This part holds the free end of a small linear stage's guide rail and supports the far end of its lead screw. Sizes are from the rail's end, centreline and underside, which lies on the mounting plate.

- Rail: 7 wide, 4.7 high, with an M3 tapped hole 5 mm from its end. It must sit without side play, against one fixed side.
- Screw axis: 14.5 mm up, over the rail's centre. It turns in a plain bush, 6.35 mm outside and 4.76 long, which is pressed in from the slide's side.
- The carriage stops against this part 15 mm from the rail's end, with up to 56 N.
- Payloads may overhang it, with their underside 20 mm up.
- Two M2.5 screws from above hold it to the plate.
- Where no payload overhangs, a switch may be added on top with two M2 screws, 14 mm apart.
- Side load from payload: 10 N. Clean indoor air.
- 600 a year.

The loads are small; what counts is that the bush lines up with the rail. I mill the bracket from 6061-T6 block, so channel and bush seat belong to one piece, then tumble and anodise it.

The foot is 20 × 15 × 7 mm. Its channel is 7.02 mm wide, and a 1 mm slit beside it leaves a 0.65 mm leaf. An M2 set screw from the side bends the leaf onto the rail and pushes the rail against the opposite wall. An M3 screw through the 2.3 mm roof draws the rail up. Two 2.9 mm holes beside the channel take the mounting screws.

The upright is 5 mm thick, just over the bush's length, and has a 0.3 mm lead-in on the slide's side. It stands flush with the foot's inner end, which leaves the rail screw open to a driver. At 19.5 mm high it passes 0.5 mm under an overhanging payload. Two M2 threads, 4 mm deep, take the switch.

The part in build123d (millimetres):

```python
"""End bracket."""

from build123d import *

AXIS_Z = 14.5
LEAD_IN = 0.3
M2, M2_5, M3 = 2, 2.5, 3
PITCH = {M2: 0.4, M2_5: 0.45, M3: 0.5}
CLEAR = {M2: 2.4, M2_5: 2.9, M3: 3.4}
MOUTH = 0.15  # countersink at a tapped hole
RAIL_W = 7
RAIL_H = 4.7
RAIL_END = 5
FOOT_L, FOOT_H = 15, 7
CHANNEL_PLAY = 0.02  # the set screws bend the leaf across it
LEAF_T, SLIT_W = 0.65, 1
LEAF_X = RAIL_W / 2 + CHANNEL_PLAY
SLIT_X = LEAF_X + LEAF_T
SET_Z, MOUNT_X = 2, 6.5
END_W, END_H, UPRIGHT_T = 20, 19.5, 5
END_MOUNT_Y, END_SET_Y = 3.5, 7.5
END_TAP_X = 7
TOP_TAP = 4  # depth of the M2 threads in the upright's top
BUSH_D = 6.35
PLATE_T = 4
BOTTOM = (Align.CENTER, Align.CENTER, Align.MIN)
FROM_Y = (Align.CENTER, Align.MIN, Align.MIN)


def turned(points):
    """A body of revolution about z, from its (radius, z) corners."""
    with BuildPart(mode=Mode.PRIVATE) as body:
        with BuildSketch(Plane.XZ):
            Polygon(*points, align=None)
        revolve(axis=Axis.Z)
    return body.part


def tapped(size, depth, through=False):
    """The room of a tapped hole that runs down from z = 0: countersink, thread and, if blind, the drill's run-out and point."""
    r, core, floor = size / 2, (size - PITCH[size]) / 2, depth + 1.5 * PITCH[size]
    end = [(0, -depth)] if through else [(core, -depth), (core, -floor), (0, -floor - 0.6 * core)]
    return turned([(0, 0), (r + MOUTH, 0), (r, -MOUTH), (r, -depth), *end])


def rail_clamp(width, screw_y, mount_y, set_ys):
    """What is cut from a foot: the rail's channel, the slit that frees the leaf, and the holes for top, mounting and set screws."""
    reach = FOOT_L + PLATE_T
    with BuildPart(mode=Mode.PRIVATE) as cuts:
        with BuildSketch(Plane.XZ):
            with Locations((-RAIL_W / 2, 0)):
                Rectangle(RAIL_W + CHANNEL_PLAY, RAIL_H, align=Align.MIN)
            with Locations((SLIT_X, 0)):
                Rectangle(SLIT_W, RAIL_H, align=Align.MIN)
        extrude(amount=reach, both=True)
        with Locations((0, screw_y)):
            Cylinder(CLEAR[M3] / 2, FOOT_H, align=BOTTOM)
        with Locations((MOUNT_X, mount_y), (-MOUNT_X, mount_y)):
            Cylinder(CLEAR[M2_5] / 2, FOOT_H, align=BOTTOM)
        with Locations(*[Plane((width / 2, y, SET_Z), z_dir=(1, 0, 0)) for y in set_ys]):
            add(tapped(M2, width / 2 - SLIT_X - SLIT_W, through=True))
    return cuts.part


upright_y = FOOT_L - UPRIGHT_T / 2
with BuildPart() as bracket:
    Box(END_W, FOOT_L, FOOT_H, align=FROM_Y)
    with Locations((0, upright_y)):
        Box(END_W, UPRIGHT_T, END_H, align=BOTTOM)
    add(rail_clamp(END_W, RAIL_END, END_MOUNT_Y, [END_SET_Y]), mode=Mode.SUBTRACT)
    with Locations(Plane((0, FOOT_L, AXIS_Z), z_dir=(0, 1, 0))):  # the bush goes in from the slide's side
        CounterSinkHole(BUSH_D / 2, BUSH_D / 2 + LEAD_IN, UPRIGHT_T, 90)
    with Locations((END_TAP_X, upright_y, END_H), (-END_TAP_X, upright_y, END_H)):
        add(tapped(M2, TOP_TAP), mode=Mode.SUBTRACT)

result = bracket.part
```
